The rear rim of a plastic barrow tray needs holding up from the two handles. People prop a 25 kg sack on it, so count on 250 N downwards at the middle.

Measure from the rim's underside, on the centreline, at its screw line: x sideways, y forward, z up. The underside is flat there and rises forwards at 6 degrees. Two M8 screws pass through it, square, at x ±104. On each handle sits a clamp with a slot 3.8 mm wide at its mouth, crossed by an M8 bolt at x ±241, y -28, z -230. The bolt's axis points outwards, 16 degrees forward and 10 degrees up. The clamps can slide and turn until they are tightened.

Rain, hosing and ammonia are constant. One per barrow, 2,000 a year.

A U of pipe does this in one piece: a bar under the rim and a leg down to each clamp. In 22 x 1.5 S235, with corners 388 mm apart, 250 N at the middle gives at most 24 Nm, or 52 MPa against 235. The bends have a radius of 66 mm, three diameters.

The clamps' slots decide the ends. Pressed flat, the pipe is 3 mm thick, and 3.14 mm with 70 µm of zinc on each face, so it slips into 3.8 mm and the slot can close on it. The flats are turned square to the clamp bolts, and a 9 mm eye sits 13 mm from each tip. The bar has two 9 mm holes for the rim's screws.

Pressing shuts both ends, so each leg has a 10 mm vent for the zinc bath, which also drains the leg. It sits in the run-out, on the broad side that faces the other leg, with its centre 10 mm above the flat. In the round part, with its centre 42 mm above the flat, its lower edge would be 37 mm up, and water below that would stay in. Here the edge is 5 mm up, and only a few drops stay.

The part in FreeCAD (millimetres):

```python
"""Rear hoop. A U of pipe with pressed, pierced ends; its origin is the middle of the bar that lies under the rim."""

import FreeCAD as App
import Part
from FreeCAD import Vector
from math import cos, pi, radians, sin, tan

LEG_X = 206
SPLAY = 10.5
KNEE_Z = 280
HANDLE_L = 515
HANDLE_SLOPE = 29
PIPE, PIPE_WALL, PIPE_R = 22, 1.5, 66
FLAT_L, EYE = 32, 13  # a pressed end, and its hole from the tip
VENT, VENT_AT = 10, 10  # vents for galvanising and for water, measured from the pressed end
HOOP_X, HOOP_SCREW_X = 194, 104
TRAY_WALL = 4
RIM_Y, RIM_Z, RIM_RISE = -225, 677, 6
RIM_SCREW_IN = 27
CLAMP_AT = 280
BOLT_Y = 35
HOLE = 9


def unit(a, b):
    return (b - a).normalize()


def polar(length, angle):
    return Vector(length * cos(radians(angle)), length * sin(radians(angle)), 0)


def frame(origin, x, z):
    return App.Placement(origin, App.Rotation(x, z.cross(x), z, "ZXY"))


X, Z = Vector(1, 0, 0), Vector(0, 0, 1)
FLAT_T, FLAT_W, TAPER_L = 2 * PIPE_WALL, pi * (PIPE - PIPE_WALL) / 2 + PIPE_WALL, 1.2 * PIPE
KNEE = Vector(LEG_X, 0, KNEE_Z)
LEG = frame(KNEE, polar(1, 90 + SPLAY), polar(1, SPLAY))
ELBOW = LEG.multVec(polar(HANDLE_L, 180 - HANDLE_SLOPE))
TRAY = App.Placement(Vector(0, RIM_Y, RIM_Z), App.Rotation(X, RIM_RISE))
HOOP_TOP = TRAY.multVec(Vector(0, RIM_SCREW_IN, -TRAY_WALL - PIPE / 2))
CLAMP = frame(
    KNEE + unit(KNEE, ELBOW) * CLAMP_AT,
    (HOOP_TOP + X * HOOP_X - KNEE).cross(ELBOW - KNEE),
    ELBOW - KNEE,
)
CLAMP_X = CLAMP.Rotation.multVec(X)
HOOP_CORNER, HOOP_EYE = X * HOOP_X, CLAMP.multVec(Vector(0, BOLT_Y, 0)) - HOOP_TOP
HOOP_TIP = frame(HOOP_EYE + unit(HOOP_CORNER, HOOP_EYE) * EYE, CLAMP_X, HOOP_CORNER - HOOP_EYE)
HOOP_VENT = HOOP_TIP.multVec(Vector(0, 0, FLAT_L + VENT_AT))


def bent_tube(corners, d, wall, radius):
    edges, at = [], corners[0]
    for before, corner, after in zip(corners, corners[1:], corners[2:]):
        a, b = unit(corner, before), unit(corner, after)
        half = a.getAngle(b) / 2
        start = corner + a * (radius / tan(half))
        middle = corner + unit(Vector(), a + b) * (radius / sin(half) - radius)
        end = corner + b * (radius / tan(half))
        edges += [Part.makeLine(at, start), Part.Arc(start, middle, end).toShape()]
        at = end
    edges.append(Part.makeLine(at, corners[-1]))
    path = Part.Wire(edges)

    def sweep(r):
        circle = Part.makeCircle(r, corners[0], corners[1] - corners[0])
        return path.makePipeShell([Part.Wire([circle])], True, False)

    return sweep(d / 2).cut(sweep(d / 2 - wall))


def upright_slot(z, width, thickness):
    """A slot outline with its length along y."""
    x, y = thickness / 2, (width - thickness) / 2
    a, b, c, d = Vector(x, -y, z), Vector(x, y, z), Vector(-x, y, z), Vector(-x, -y, z)
    return Part.Wire(
        [
            Part.makeLine(a, b),
            Part.Arc(b, Vector(0, width / 2, z), c).toShape(),
            Part.makeLine(c, d),
            Part.Arc(d, Vector(0, -width / 2, z), a).toShape(),
        ]
    )


def pressed_end(length):
    """The tip of a pipe, pressed shut along x from z = 0 to length, and its run-out to round."""

    def run_out(wall):
        flat = upright_slot(length, FLAT_W - 2 * wall, max(FLAT_T - 2 * wall, 0.2))
        # the circle's seam, at 250 degrees, sets how the loft runs from flat to round
        circle = Part.Wire([Part.makeCircle(PIPE / 2 - wall, Vector(0, 0, length + TAPER_L))])
        circle.rotate(Vector(), Z, 250)
        return Part.makeLoft([flat, circle], True, False)

    flat_end = Part.Face(upright_slot(0, FLAT_W, FLAT_T)).extrude(Z * length)
    return flat_end.fuse(run_out(0)).cut(run_out(PIPE_WALL))


pipe_end = HOOP_TIP.multVec(Vector(0, 0, FLAT_L + TAPER_L))
tube = bent_tube(
    [pipe_end, HOOP_CORNER, -HOOP_CORNER, Vector(-pipe_end.x, pipe_end.y, pipe_end.z)], PIPE, PIPE_WALL, PIPE_R
)
end = pressed_end(FLAT_L)
end.Placement = HOOP_TIP
other_end = Part.Compound([end]).mirror(Vector(), X)
part = tube.fuse([end, other_end])

holes = []
for origin, normal in ((HOOP_EYE, CLAMP_X), (X * HOOP_SCREW_X, TRAY.Rotation.multVec(Z))):
    holes.append(Part.makeCylinder(HOLE / 2, 2 * PIPE, origin - normal * PIPE, normal))
holes.append(Part.makeCylinder(VENT / 2, PIPE, HOOP_VENT, -CLAMP_X))  # faces the other leg

result = part.cut(holes + [hole.mirror(Vector(), X) for hole in holes])
Part.show(result)
```
